A status lamp on an indoor controller has to show at the face while its LED sits on a circuit board 8 mm behind the back of the front panel; with three lamps in each product, 150,000 pieces are needed a year. On the lamp's axis the panel is 2 mm thick, with a round-ended opening of 3.4 x 1.7 mm, and a steel wall begins 4 mm behind the panel's back, 1 mm thick, with a 2.4 mm hole. The lamps stand 5 mm apart, one above the other, the panel's side wall is 4.1 mm from the axis, and the piece must stay in place without glue or screws.

Clear PC, moulded in a polished cavity, carries the light and survives a knock on the face. The piece is held by its shape alone. A body of 4.4 x 2.9 mm is larger than both openings, so it is trapped between panel and steel wall. It is 3.7 long in a 4 mm space, which leaves 0.3 for the tolerances of a moulded panel on a bent wall.

In front, a 3.2 x 1.5 head fills the panel's opening with 0.1 of play a side and ends 0.2 below the face, out of reach of scratches. Behind, a 2 mm rod passes the wall's hole and stops 1.6 mm from the board, which leaves room for the LED. Its end has a 0.3 chamfer to find the hole.

The mould parts at the shoulder between head and body, and everything tapers away from there by 1°.

The part in CadQuery (millimetres):

```python
"""Light pipe. Its body is trapped between the panel and the steel wall."""

import cadquery as cq

PANEL_D = 6
WALL = 2
DRAFT, PLAY, STACK = 1, 0.2, 0.3  # STACK: room where a moulded size meets a bent one
LAMP = (3.2, 1.5)
PIPE_D = 2

body = PANEL_D - WALL - STACK

lamp = cq.Workplane("XY").slot2D(*LAMP).extrude(WALL - PLAY, taper=DRAFT)
block = (
    cq.Workplane("XY")
    .slot2D(LAMP[0] + 1.2, LAMP[1] + 1.4)
    .extrude(-body, taper=DRAFT)
)
pin = (
    cq.Workplane("XY", origin=(0, 0, -body))
    .circle(PIPE_D / 2)
    .extrude(-2.7, taper=DRAFT)
)
pipe = lamp.union(block).union(pin).faces("<Z").edges().chamfer(STACK)

result = pipe
```
